A sliding acetal carriage in a syringe pump has an open pocket with a swinging half nut in it. This part closes the pocket. Positions are (back, up) from the nut's pivot, on the carriage's end face.

- Pocket to cover: from -30.2 to 12 and from -29 to 7.5. A narrow cored slot above it may stay open.
- The nut's hub, 9.8 mm across and 2.8 long, turns in this part at (0, 0).
- The nut pushes on it with up to 100 N, away from the carriage.
- A lead screw, 8 mm, passes at (0, -19) without touching.
- Steel guide rods, 6 mm, at (-32, -8) and (18, 3); the carriage guides on them at its other end only.
- Four 2.9 mm thread-forming screws at (-17, 2.5), (8, -9.5), (-25, -28.5) and (4.5, -28.5).
- Dry and lightly greased. 10,000 a year.

It looks like a lid, but it carries the whole thrust and guides the carriage's second end. Spread evenly, 100 N is 25 N on each screw.

I make it a flat plate, 3 mm thick, in acetal like the carriage, so that both grow alike with warmth and both slide on the rods. It needs no side actions in the mould. The outline follows the carriage and widens to a round lug about each rod.

The hub turns in a 10.2 mm hole, which leaves room for the nut to swell. One rod runs in a round 6.2 mm hole. The other has a slot 0.5 mm longer, pointing at the first, so that rod spacing cannot bind the slide. The lead screw gets 8.8 mm, clear all round, and the fixing screws 3.2 mm.

The part in CadQuery (millimetres):

```python
"""Carriage cover."""

from math import atan2, degrees
import cadquery as cq

CLEAR = 3.4
SCREW_AT = (0, -19)
SCREW_D = 8
GUIDES, GUIDE_D, SLEEVE_D = [(-32, -8), (18, 3)], 6, 11
PLATE = 3
NUT_R = 8.2
NUT_SPRING = 22
COVER_SCREWS = [(-17, 2.5), (8, -9.5), (-25, -28.5), (4.5, -28.5)]
HUB_D = 10

SPRING_SEAT = -NUT_R - NUT_SPRING


def carriage_plate():
    return (
        cq.Workplane("XY")
        .polyline([(SPRING_SEAT - 2.5, -27), (-28, -32), (8, -32), (8, -14), (11.5, -10), (11, -3), (18, -2.5), (18, 8.5), (0, 10.5), (-9, 9), (-20, 5), (-32, -2.5), (SPRING_SEAT - 2.5, -13)])
        .close()
        .extrude(-PLATE)
        .edges("|Z")
        .fillet(1.5)
        .union(cq.Workplane("XY").pushPoints(GUIDES).circle(SLEEVE_D / 2 + 0.2).extrude(-PLATE))
    )


def guide_holes(body):
    """The front one is round; the rear one is a slot, so that the rods' spacing can't bind the carriage."""
    angle = degrees(atan2(GUIDES[1][1] - GUIDES[0][1], GUIDES[1][0] - GUIDES[0][0]))
    return (
        body.pushPoints([GUIDES[0]])
        .circle((GUIDE_D + 0.2) / 2)
        .cutBlind(-PLATE)
        .pushPoints([GUIDES[1]])
        .slot2D(0.5 + GUIDE_D + 0.2, GUIDE_D + 0.2, angle)
        .cutBlind(-PLATE)
    )


cover = guide_holes(carriage_plate())
for places, d in (([(0, 0)], HUB_D + 0.2), ([SCREW_AT], SCREW_D + 0.8), (COVER_SCREWS, CLEAR - 0.2)):
    cover = cover.pushPoints(places).circle(d / 2).cutBlind(-PLATE)

result = cover
```
